Please design the frame of a pool cleaner's fine filter. It stands in the machine, is lifted out by hand and hosed clean. Datum: middle of the filter, on the pads it stands on; y to the rear.

An inlet throat, 154 x 34 mm outside, comes up through the floor at y -21 to a height of 14. A coarse basket hangs inside by its rim, which rests at height 152. Under its floor is a soft foam seal, 184 x 61 mm and 3 mm thick, centred at y -26, with its upper face at height 7; its opening, 153 x 33 mm at y -21, hugs the throat. No water may slip past it. The removable top has a skirt at x ±116.6, and in it two spring tabs with windows 11 mm wide whose lower edges lie at height 140. The filter hangs from these when carried, with up to 8 kg of wet sand. Fine mesh is welded inside all four sides. The bay is 256 mm wide and ends at y 83.

Flow is about 4.4 litres a second. Yearly need: 20,000.

Flow wants open sides, so the frame is mostly windows: eight in each long side and four in each short one, with 6 mm bars. They add up to about 41,000 mm², and the water passes at 0.1 m/s.

The basket is 228 x 146 mm just under its rim, with 40 mm corners; the rim stands out 2.3 mm all round, which makes 232.6 x 150.6 mm. The sides lean 1.5 degrees, so the core draws out and the baskets part easily. Walls are 2 mm polypropylene, which stands chlorine and knocks. Each side's windows need a slide, four in all.

The floor opening is 155 x 35 mm, a loose fit on the throat. Sealing is left to the foam, which hugs the throat, and to a bead 3 mm high around the opening, which presses 1 mm into the foam.

For carrying, a catch on each short side takes half of 80 N. It is a shelf 10 mm wide on three ribs; the ribs also lead the top's tab over it. The slides form both catches.

The part in build123d (millimetres):

```python
"""Outer basket. The origin is the machine's: the brief's datum lies at y 101, z 24."""

import math
from build123d import *

DRAFT = 1.0
INLET_Y = 80
INLET_W = 150
INLET_L = 30
PAD_Z = 24  # top of the pads on which the filter stands
BASKET_W, BASKET_L, BASKET_R, BASKET_Y, BASKET_TOP = 228, 146, 40, 101, 176
BASKET_WALL = 2
BASKET_DRAFT = 1.5
BASKET_RIM = 2.3
MESH_FROM, MESH_TO, BASKET_BAR = 34, 166, 6
VALVE_W = 158
VALVE_L = 47
BEAD_H = 3
SKIRT_X = BASKET_W / 2 + BASKET_RIM + 0.25  # inside the top's skirt
CATCH_W, CATCH_Z, CATCH_BARB = 10, 164, 1.3


def lean(height, degrees=DRAFT):
    return abs(height) * math.tan(math.radians(degrees))


def outline(corners, height=0, inset=0, plane=Plane.XY):
    """A face through corners (u, v) or (u, v, radius), drawn in by inset."""
    points = [Vector(c[0], c[1], height) for c in corners]
    turn = math.copysign(1, sum(a.X * b.Y - a.Y * b.X for a, b in zip(points, points[1:] + points[:1])))
    runs = []
    for k, corner in enumerate(corners):
        u, v = (points[k] - points[k - 1]).normalized(), (points[(k + 1) % len(points)] - points[k]).normalized()
        bend = math.atan2(u.cross(v).Z, u.dot(v))
        if abs(bend) < 1e-6:
            continue
        p = points[k] + Vector(-u.Y - v.Y, u.X + v.X) * (turn * inset / (1 + u.dot(v)))
        if len(corner) > 2:
            r = max(corner[2] - inset * math.copysign(1, bend * turn), 0.3)
            reach = r * math.tan(abs(bend) / 2)
            runs.append((p - u * reach, p + (v - u).normalized() * (r / math.cos(bend / 2) - r), p + v * reach))
        else:
            runs.append((p,))
    edges = []
    for run, after in zip(runs, runs[1:] + runs[:1]):
        edges += [Edge.make_three_point_arc(*run)] if len(run) == 3 else []
        edges += [Edge.make_line(run[-1], after[0])] if (run[-1] - after[0]).length > 1e-5 else []
    return plane * Face(Wire(edges))


def between(*faces):
    return Solid.make_loft([face.outer_wire() for face in faces], ruled=True)


def prism(corners, start, end, draft=0, inset=0, plane=Plane.XY):
    """The outline from one height to another, narrowing by the draft on its way."""
    face = outline(corners, start, inset, plane)
    if not draft:
        return Solid.extrude(face, plane.z_dir * (end - start))
    return between(face, outline(corners, end, inset + lean(end - start, draft), plane))


def box(x, y, z):
    return Solid.make_box(x[1] - x[0], y[1] - y[0], z[1] - z[0], Plane((x[0], y[0], z[0])))


def rect(width, length, at=(0, 0), radius=None):
    return [(at[0] + i * width / 2, at[1] + j * length / 2, *([radius] if radius else [])) for i, j in ((-1, -1), (1, -1), (1, 1), (-1, 1))]


def both(*shapes):
    return [*shapes, *(shape.mirror(Plane.YZ) for shape in shapes)]


def basket_body(inset, low, top=BASKET_TOP + BASKET_WALL):
    return prism(rect(BASKET_W, BASKET_L, (0, BASKET_Y), BASKET_R), top, low, BASKET_DRAFT, inset + lean(BASKET_TOP + BASKET_WALL - top, BASKET_DRAFT))


def basket_sides():
    """Each side of the baskets: its turn about their middle, its distance from it, its flat width and its windows in a row."""
    wide, narrow = (BASKET_L / 2, BASKET_W - 2 * BASKET_R, 4), (BASKET_W / 2, BASKET_L - 2 * BASKET_R, 2)
    return [(0, *wide), (90, *narrow), (180, *wide), (270, *narrow)]


def basket_windows(turn, reach, flat, count, inset):
    width, height = (flat - 8 + BASKET_BAR) / count, (MESH_TO - MESH_FROM - 8 + BASKET_BAR) / 2
    spots = [((i - (count - 1) / 2) * width, (MESH_FROM + MESH_TO) / 2 + j * height) for i in range(count) for j in (-0.5, 0.5)]
    return [Pos(0, BASKET_Y) * Rot(0, 0, turn) * prism(rect(width - BASKET_BAR, height - BASKET_BAR, at, 3), reach + 1, reach - inset - 7, plane=Plane.XZ) for at in spots]


def basket(inset, low, rim):
    plan = rect(BASKET_W, BASKET_L, (0, BASKET_Y), BASKET_R)
    with BuildPart() as frame:
        add([basket_body(inset, low, rim), prism(plan, rim - BASKET_WALL, rim, inset=-BASKET_RIM)])
        add(basket_body(inset + BASKET_WALL, low + BASKET_WALL), mode=Mode.SUBTRACT)
        add([window for side in basket_sides() for window in basket_windows(*side, inset)], mode=Mode.SUBTRACT)
    return frame.part


def catch_rise():
    return CATCH_Z + BASKET_WALL + lean(CATCH_BARB, 75)


def top_catch():
    """A shelf on three ribs on the outer basket's side; the ribs lead the top's tab over it."""
    root, tip, rim = BASKET_W / 2 - 1.2, SKIRT_X + CATCH_BARB, BASKET_TOP - 1
    side = [(root, CATCH_Z), (tip, CATCH_Z), (tip, CATCH_Z + BASKET_WALL), (SKIRT_X - 0.3, catch_rise()), (SKIRT_X - 0.3, rim), (root, rim)]
    ribs = [prism(side, y - 0.7, y + 0.7, plane=Plane.XZ) for y in (k * (CATCH_W / 2 - 0.7) - BASKET_Y for k in (-1, 0, 1))]
    return box((root, tip), (BASKET_Y - CATCH_W / 2, BASKET_Y + CATCH_W / 2), (CATCH_Z, CATCH_Z + BASKET_WALL)).fuse(*ribs)


def valve_y():
    """The first value is the middle of the bead, in y; the second is not used here."""
    return INLET_Y - 5, INLET_Y - 23


def valve_throat():
    return rect(VALVE_W, VALVE_L, (0, valve_y()[0]), 6)


floor = PAD_Z + BASKET_WALL
with BuildPart() as frame:
    add([basket(0, PAD_Z, BASKET_TOP), *both(top_catch())])
    add(prism(valve_throat(), floor, floor + BEAD_H, 3, -BASKET_WALL).cut(prism(valve_throat(), floor, floor + BEAD_H, -3)))
    add(prism(rect(INLET_W, INLET_L, (0, INLET_Y), 6), 0, 40, inset=-2.5), mode=Mode.SUBTRACT)

result = frame.part
```
